A wafer robot's head rises 15 mm on two rods, each running in a sealed ball bush for 10 mm shafts, and with 300 robots a year we need 600 rods. With the lift down, and measured downward from the underside of the plate that carries the rod, the bush reaches from 3.5 to 58.5 mm, a 14 mm hole continues below it, and the track's deck lies at 88 mm; the plate has a 5.5 mm hole on the rod's axis, counterbored from above to leave 2.7 mm. The rod must never leave the bush's lower wiper, and a caught arm bends it with 8.5 N·m.

Balls roll directly on this rod, so it is cut from hardened and ground 10 mm shafting whose outside stays as sold. Only the ends are worked on the lathe.

- **Length, 83 mm:** at full lift the bush ends 58.5 + 15 = 73.5 mm below the plate, so 9.5 mm of rod still stand out of its lower wiper. With the lift down, the rod's end stays 5 mm above the deck.
- **Upper end:** it is flat and butts on the plate. An M5 thread, 9 mm deep, takes a screw through the plate's hole. The hole's play lets the rod line up in its bush before the screw is tightened.
- **Strength:** the weakest section is at the thread, where the bending stress is 8,500 N·mm / 92 mm³ = 92 MPa.
- **Edges:** both ends have a 0.4 mm chamfer; the lower one lets the rod enter the wipers without cutting them.

The part in CadQuery (millimetres):

```python
"""Guide rod. Its origin is in the middle of its lower end, with Z up; the end at Z = GUIDE_L butts on the plate."""

import cadquery as cq

PITCH = {2: 0.4, 2.5: 0.45, 3: 0.5, 4: 0.7, 5: 0.8}
EDGE = 0.4  # broken edges
GUIDE_D = 10
GUIDE_L = 83


def tap(point, m, depth):
    """A blind thread going down from point, drilled three pitches deeper."""
    core, deep = m - PITCH[m], depth + 3 * PITCH[m]
    return (
        cq.Workplane("XZ", origin=point)
        .polyline([
            (0, 0),
            (m / 2, 0),
            (m / 2, -depth),
            (core / 2, -depth),
            (core / 2, -deep),
            (0, -deep - 0.3 * core),
        ])
        .close()
        .revolve(360, (0, 0), (0, 1))
    )


rod = (
    cq.Workplane("XY")
    .circle(GUIDE_D / 2)
    .extrude(GUIDE_L)
    .edges("%CIRCLE")
    .chamfer(EDGE)
    .cut(tap((0, 0, GUIDE_L), 5, 9))
)

result = rod
```
